The hood of a gas grill is a bent sheet that needs closing at both sides. The closing part also carries the hood on its hinge.

Positions are (back from the grill's front, up from the counter), in mm:

- The hood's outer face runs (456, 293), (185, 293), (60, 108), (60, 17), in 1 mm sheet. From its rear top corner a lip slopes down and forwards, 14° off vertical.
- Hinge pin: 10 mm, at (385, 115), in a welded-on bush 18 mm across with a 10.2 mm bore. The hood weighs about 8 kg and opens 92°.
- A spit passes through the side at (285, 118); keep 25 mm clear of its axis.
- In this part's plane, the spit motor's bracket fills 246 to 324 back, up to a height of 72. Its upright plate reaches 152, but stands 25 mm further out.
- An angle trim covers the joint with the hood.
- Hot, outdoors, black.
- Two per hood, 4,000 a year.

A flat plate does this job, and being flat it serves both sides. I cut it by laser from 1 mm 304 and colour it after it has been welded into the hood.

The upper outline follows the hood's inner face, so the trim can lap the joint. The rear edge runs parallel to the sloping lip.

The lower edge is set by the spit. The plate reaches down to 17 mm only at the front. Behind that a notch rises to 146 mm and stays at least 26.9 mm from the spit's axis. Its front edge is also 12 mm clear of the motor bracket. As the hood lifts, the spit leaves the notch downwards, on a 100 mm radius about the pin, and meets no metal.

Round the pin the plate goes 21 mm below the axis, which leaves 12 mm beyond the bush for its weld. The hole is 11 mm, wider than the bush's bore, so the pin turns in the bush and never on a thin sheet edge.

The part in OpenSCAD (millimetres):

```openscad
// Hood end.

$fn = 96;

T = 1;
SPIT = [285, 118];
HOOD_Y = 60;
HOOD_Z = 17;
KNEE_Z = 108;
HOOD_TOP = 293;
HOOD_BACK = 456;
SLOPE = 34;
LIP_ANGLE = 14;
BROW = [HOOD_Y + (HOOD_TOP - KNEE_Z) * tan(SLOPE), HOOD_TOP];
HINGE = [385, 115];
HINGE_D = 10;

// The end sits inside the hood's sheet, one thickness in from its outer line
top = [HOOD_BACK, HOOD_TOP - T];
brow = [BROW[0] + T * tan((90 - SLOPE) / 2), HOOD_TOP - T];
knee = [HOOD_Y + T, KNEE_Z - T * tan(SLOPE / 2)];
foot = [HOOD_Y + T, HOOD_Z];
toe = [214, HOOD_Z];
heel = HINGE[1] - 21;

// Rounded corners: [y, z, radius]
corners = [
    [SPIT[0] - 26, SPIT[1] + 28, 20],
    [SPIT[0] + 15, SPIT[1] + 28, 30],
    [330, heel, 15],
    [HOOD_BACK - (HOOD_TOP - heel) * tan(LIP_ANGLE), heel, 20],
];

function unit(v) = v / norm(v);

// Arc of radius r that rounds corner b on the way from a to c
function rounded(a, b, c, r, steps = 24) =
    let (
        u = unit(a - b),
        v = unit(c - b),
        half = acos(u * v) / 2,
        inward = unit(u + v),
        centre = b + inward * r / sin(half),
        middle = atan2(-inward[1], -inward[0]),
        sweep = sign(cross(b - a, c - b)) * (180 - 2 * half)
    )
    [for (i = [0 : steps])
        let (angle = middle + sweep * (i / steps - 0.5))
        centre + r * [cos(angle), sin(angle)]];

module outline() {
    path = [toe, for (c = corners) [c[0], c[1]], top];
    polygon([
        top, brow, knee, foot, toe,
        for (i = [1 : len(corners)])
            each rounded(path[i - 1], path[i], path[i + 1], corners[i - 1][2])
    ]);
}

module hinge_hole() {
    translate(HINGE) circle(d = HINGE_D + 1);
}

// Drawn in y and z, with the thickness centred on x = 0
rotate([90, 0, 90])
    linear_extrude(height = T, center = true)
        difference() {
            outline();
            hinge_hole();
        }
```
